Four 1.5 mL sample vials hang by their rims from this shelf, in front of an analyser's panel, while thin tubes dip into them. Each vial is 10.8 mm across under a 13 mm rim, and its lid with hinge and tab is 19 mm long. The same shelf should also hold 0.5 mL vials in 8 mm holes and 0.2 mL vials in 6 mm holes. Two 9.5 mm square posts carry it from below against the panel, their centres 95.5 mm apart, and are welded to it. Pressing vials in puts 10 N on it, 31 mm ahead of the panel. It is wetted by samples and methanol. Yearly need: 60.

A flat plate is enough, so it is laser-cut from 2.5 mm 304 with no bends. Stainless welds to the posts and needs no coating where samples spill.

The plate is 105 × 41 mm, flush with the posts' outer sides. The four 11.1 mm holes stand at 24 mm pitch, which leaves 5 mm between neighbouring lids. They lie 31 mm from the panel, with 4.4 mm of metal in front. The 8 mm holes sit behind them, and three 6 mm holes use the spaces between.

Bending is worst at the posts' front edge, 21.5 mm behind the load. Even if one post's 9.5 mm of width took it all, with a section modulus of 9.9 mm³, that is 215 / 9.9 = 22 MPa, far below the yield of 304. The front corners are rounded to 3 mm, since hands pass there.

CAD program (build123d, mm):

```python
"""Upper shelf."""

from build123d import *

RACK_W = 105
RACK_D = 41
SHELF_T = 2.5
SHELF_R = 3
VIAL_PITCH, VIAL_Y = 24, -31
VIAL_X = [(k - 1.5) * VIAL_PITCH for k in range(4)]
BETWEEN_X = [(k - 1) * VIAL_PITCH for k in range(3)]
UPPER_HOLES = [(x, VIAL_Y, 11.1) for x in VIAL_X] + [(x, -11, 8) for x in VIAL_X] + [(x, -22, 6) for x in BETWEEN_X]  # for 1.5, 0.5 and 0.2 mL vials
holes = UPPER_HOLES

with BuildPart() as part:
    with BuildSketch() as sketch:
        Rectangle(RACK_W, RACK_D, align=(Align.CENTER, Align.MAX))
        fillet(sketch.vertices().group_by(Axis.Y)[0], SHELF_R)
        for x, y, d in holes:
            with Locations((x, y)):
                Circle(d / 2, mode=Mode.SUBTRACT)
    extrude(amount=SHELF_T)

result = part.part
```
